An air hose and a cable pass down the middle of a robot's wrist to the gripper. Around them turns a hollow gear drive full of grease. A part is needed that turns with the tool flange and keeps the two apart.

Datum: floor of a socket in the tool flange; z upward.
- Socket: 70 mm bore, 15 mm deep.
- A gear sleeve with a 72 mm bore spins round the part at up to 33 times its speed and must not touch it.
- A lip seal for a 70 mm shaft runs on it from z 149 to 157. The seal is fitted first, with its lip down, and the part comes up into it.
- A rotary union's collar, 70 mm bore and 16 mm long, sits at z 172 to 188 and is held by set screws.
- The two lines are 25 mm over both.
- Turns at up to 247° a second, one turn each way.
- 300 a year.

Seal, socket and union all ask for 70 mm, so this is a straight tube with one outside diameter and only the fits differ.

The lowest 15 mm are 70.08 mm across and pressed into the flange, which holds the tube and closes the joint to grease. Above that it is 69.96 mm, so it passes the gear sleeve with 1 mm all round and the union's collar slides on. It ends flush with the collar, 188 mm up.

The bore is 63 mm, which leaves a 3.5 mm wall. That is enough for set screws to bear on, and the lines have plenty of room. I turn it from thick steel tube that is sold with this bore, so only the outside and the ends are cut. At 247° a second the surface passes the seal at 0.15 m/s, so the steel serves without hardening. But turning leaves a fine spiral that can carry grease under the lip, so from z 145 to 161 the tube is ground without feed along it, to Ra 0.2 to 0.8 µm.

The top edge must not spoil the seal. The free lip is about 68.4 mm across, and the tube can stand 1 mm off centre in the gear sleeve as it comes up. A 1 mm chamfer would leave a nose 67.96 mm across, which then overlaps the lip by 0.8 mm on one side and can cut it or fold it. So the chamfer is 2 mm deep and 3.5 mm long, with its edges rounded to 0.5 mm: the nose is 66 mm across and enters the lip even off centre, with 0.2 mm to spare. The union's collar keeps 12.5 of its 16 mm on the full diameter, and its set screws, halfway up it, bear below the chamfer.

CAD program (CadQuery, mm):

```python
"""Wrist tube."""

import cadquery as cq

POT_TOP = -38
WRIST_OUTPUT = -183

WRIST_TUBE = (70, 63)
PLAY = 0.04
PRESS = 0.08

TUBE_SOCKET = 15
TUBE_TOP = POT_TOP + 28
WRIST_TUBE_L = TUBE_TOP - WRIST_OUTPUT + TUBE_SOCKET
LIP_LEAD, LIP_ROUND = (2, 3.5), 0.5  # the top's chamfer, which opens the seal's lip: its depth and length, and the radius on its edges
NOSE_R = (WRIST_TUBE[0] - PLAY) / 2 - LIP_LEAD[0]

bore_r = WRIST_TUBE[1] / 2
press_r = (WRIST_TUBE[0] + PRESS) / 2
play_r = (WRIST_TUBE[0] - PLAY) / 2

profile = [
    (bore_r, 0.5),
    (bore_r + 0.5, 0),
    (press_r - 1, 0),
    (press_r, 1),
    (press_r, TUBE_SOCKET),
    (play_r, TUBE_SOCKET + 2),
    (play_r, WRIST_TUBE_L - LIP_LEAD[1]),
    (NOSE_R, WRIST_TUBE_L),
    (bore_r + 1, WRIST_TUBE_L),
    (bore_r, WRIST_TUBE_L - 1),
]

result = (
    cq.Workplane("XZ")
    .polyline(profile)
    .close()
    .revolve(360, (0, 0), (0, 1))
    .edges("%CIRCLE")
    .filter(lambda rim: rim.radius() > NOSE_R - 0.1 and rim.Center().z > WRIST_TUBE_L - LIP_LEAD[1] - 0.1)
    .fillet(LIP_ROUND)
)
```
